Slightly uneven parts don't meet a stiff suction cup squarely. The gripper therefore also needs a cup that yields in height and tilts.

- Load: 0.6 kg at 5 m/s² upward with a factor of 2, so 17.8 N, at 60 % vacuum.
- It is pushed onto a metal stem: neck 6.5 across and 3.5 long from the shoulder, then a bead 8.5 across, total length 6, air bore 3.5.
- It should yield a few millimetres under light contact, then spring back.
- Parts may have rough surfaces and edges that rub the lip.
- Largest diameter 38, so that cups can stand side by side on a holder.
- Dry indoor use; 1,500 a year.

Rubbing edges decide the material: TPU of 65 Shore A wears better than silicone and is still soft enough to fold. It is injected between two mould halves round a core, and the warm cup is stripped off.

The lip is 31.2 across and seals at a radius of 15. That gives 707 mm² x 0.06 N/mm² = 42 N as an upper bound, against 17.8 N. The large margin allows for a lip that seals unevenly.

One and a half folds give the travel in a height of 22.5. The fold is 33.6 across after rounding. Its walls are about 1 thick, and the lip thins to 0.8 so that it follows the surface.

Six ribs, 0.8 wide, stiffen neck, fold and lip. The neck has a bore of 6.2, which grips the stem, and a room of 8.5 for the bead. How far the cup yields is to be tested.

The model, in CadQuery:

```python
"""Bellows cup. One and a half folds. z = 0 is the lip's sealing face; the stem's shoulder sits on the neck's top, at BELLOWS_H."""

import cadquery as cq

BELLOWS_H = 22.5
CUP_RIBS = 6
CUP_RIB_W = 0.8
BELLOWS_LIP_R, BELLOWS_NECK_R, BELLOWS_SHOULDER, BELLOWS_FOLD, BELLOWS_WAIST = 15.6, 7.1, 15.6, (17.6, 8.4), (10.4, 4.4)
STEM_NECK_D = 6.5
STEM_NECK_L = 3.5
BEAD_D = 8.5
STEM_L = 6


def profile(*points, rounds=()):
    """A half section through (r, z) points; rounds: (index, radius) of the corners that are blended."""
    section = cq.Sketch().polygon([*points, points[0]])
    for k, radius in rounds:
        section = section.reset().vertices(cq.selectors.NearestToPointSelector((*points[k], 0))).fillet(radius)
    return section.reset()


def cup_socket(top):
    """The inside of a cup's neck, which is stretched over the metal stem's bead."""
    return [(STEM_NECK_D / 2 - 0.15, top), (STEM_NECK_D / 2 - 0.15, top - STEM_NECK_L), (BEAD_D / 2, top - STEM_NECK_L), (BEAD_D / 2, top - STEM_L - 0.3)]


neck, shoulder, lip, (fold, fold_z), (waist, waist_z) = BELLOWS_NECK_R, BELLOWS_SHOULDER, BELLOWS_LIP_R, BELLOWS_FOLD, BELLOWS_WAIST
section = profile(*cup_socket(BELLOWS_H), (5, shoulder - 0.4), (neck - 0.5, shoulder - 1.1), (fold - 2, fold_z), (waist - 2, waist_z), (lip - 0.6, 0), (lip, 0), (lip, 0.55),
                  BELLOWS_WAIST, BELLOWS_FOLD, (neck, shoulder), (neck, BELLOWS_H), rounds=((7, 1), (11, 0.5), (12, 0.9), (13, 1)))
cup = cq.Workplane("XZ").placeSketch(section).revolve(360, (0, 0, 0), (0, 1, 0))

# stiffening ribs on neck, fold and lip
rib = (
    cq.Workplane("XZ")
    .polyline([(neck - 0.5, BELLOWS_H - 0.5), (neck - 0.5, shoulder), (fold - 2.2, fold_z + 1), (fold - 1.6, fold_z + 1.2), (neck + 0.3, shoulder + 0.3),
               (neck + 0.3, BELLOWS_H - 0.5)])
    .close()
    .polyline([(waist + 1, waist_z - 1), (lip - 1, 1), (lip - 0.8, 1.3), (waist + 1.2, waist_z - 0.5)])
    .close()
    .extrude(CUP_RIB_W / 2, both=True)
)
for k in range(CUP_RIBS):
    cup = cup.union(rib.rotate((0, 0, 0), (0, 0, 1), 360 / CUP_RIBS * k))

result = cup
```
